A small servo motor lies inside a robot's forearm and drives a belt on the outside. This part holds the motor and lets the belt be tensioned. Datum: the motor axis on the forearm's flat outer face, with x along the belt.

- The motor sits in a window 66 mm long in x and 90 mm high. M5 threads lie at x = ±41, y = ±10 mm.
- Motor flange: 60 mm square, 7 mm thick, level with the outer face. It has a 50 mm pilot 3 mm high and four M5 clearance holes on a 70 mm circle at 45°.
- The motor must move at least 2 mm each way along x.
- The belt's near edge runs 15.5 mm above the face.
- In one of the two places, a cover gasket with an inside radius of 50 mm is centred at x = −11 mm.
- Belt pull up to 500 N. Dusty air.
- 400 needed a year.

The motor has to hang across a window and slide, so a flat plate on the outer face is enough. I cut it from 5 mm S235 by laser, tap it and zinc plate it.

It is 102 mm long and rests 18 mm on the face at each side of the window. Four slots let it move 2.5 mm each way. At a preload of 4 kN per M5 screw and a friction of 0.15, the four hold 2.4 kN against the belt's 500 N. The screws must not be set much tighter: across a 5.5 mm slot each head rests on only about 10 mm². That is 390 MPa at 4 kN, but 7 kN would make it 690 MPa, and S235 bears about 490 before the head sinks in.

The motor's holes are tapped in the plate. The screws come from the motor's side, so motor and plate are joined on the bench and go in together. An M5x12 screw passes the 7 mm flange and fills the 5 mm thread without standing out under the belt. The pilot hole is 50.3 mm.

The corners are cut off. With square corners, a plate pushed fully toward the gasket would reach √(42.5² + 31²) = 52.6 mm from its centre and lie on it.

The part in FreeCAD (millimetres):

```python
"""Wrist motor plate."""

import math
import FreeCAD as App
import Part
from FreeCAD import Vector

CLEARANCE = {5: 5.5}


def polar(r, angle, about=(0, 0)):
    return about[0] + r * math.cos(math.radians(angle)), about[1] + r * math.sin(math.radians(angle))


def ring(pcd, count, start=0):
    return [polar(pcd / 2, start + 360 * k / count) for k in range(count)]


def corners(w, h):
    return [(-w / 2, -h / 2), (w / 2, -h / 2), (w / 2, h / 2), (-w / 2, h / 2)]


def slot(x1, x2, y, d, height):
    r = d / 2
    a, b = Vector(x1, y - r, 0), Vector(x2, y - r, 0)
    c, e = Vector(x2, y + r, 0), Vector(x1, y + r, 0)
    wire = Part.Wire([
        Part.LineSegment(a, b).toShape(),
        Part.Arc(b, Vector(x2 + r, y, 0), c).toShape(),
        Part.LineSegment(c, e).toShape(),
        Part.Arc(e, Vector(x1 - r, y, 0), a).toShape(),
    ])
    return Part.Face(wire).extrude(Vector(0, 0, height))


# AC servo motor 60 frame
pilot = 50
pcd = 70
m = 5

MOTOR_PLATE_T = 5
MOTOR_PLATE_BOLTS = corners(82, 20)
MOTOR_PLATE = [(51, 17), (29, 31), (-29, 31), (-51, 17), (-51, -17), (-29, -31), (29, -31), (51, -17)]

slack = 2.5
take_up = 2.5
t = MOTOR_PLATE_T

points = [Vector(x, y, 0) for x, y in MOTOR_PLATE]
piece = Part.Face(Part.makePolygon(points + points[:1])).extrude(Vector(0, 0, t))
piece = piece.makeFillet(5, [e for e in piece.Edges if e.BoundBox.ZLength > t / 2])

holes = [Part.makeCylinder((pilot + 0.3) / 2, t + 2, Vector(0, 0, -1))]
for x, y in MOTOR_PLATE_BOLTS:
    hole = slot(x - slack, x + take_up, y, CLEARANCE[5], t + 2)
    holes.append(hole.translated(Vector(0, 0, -1)))
for x, y in ring(pcd, 4, 45):
    holes.append(Part.makeCylinder(m / 2, t + 2, Vector(x, y, -1)))

result = piece.cut(holes)
Part.show(result)
```
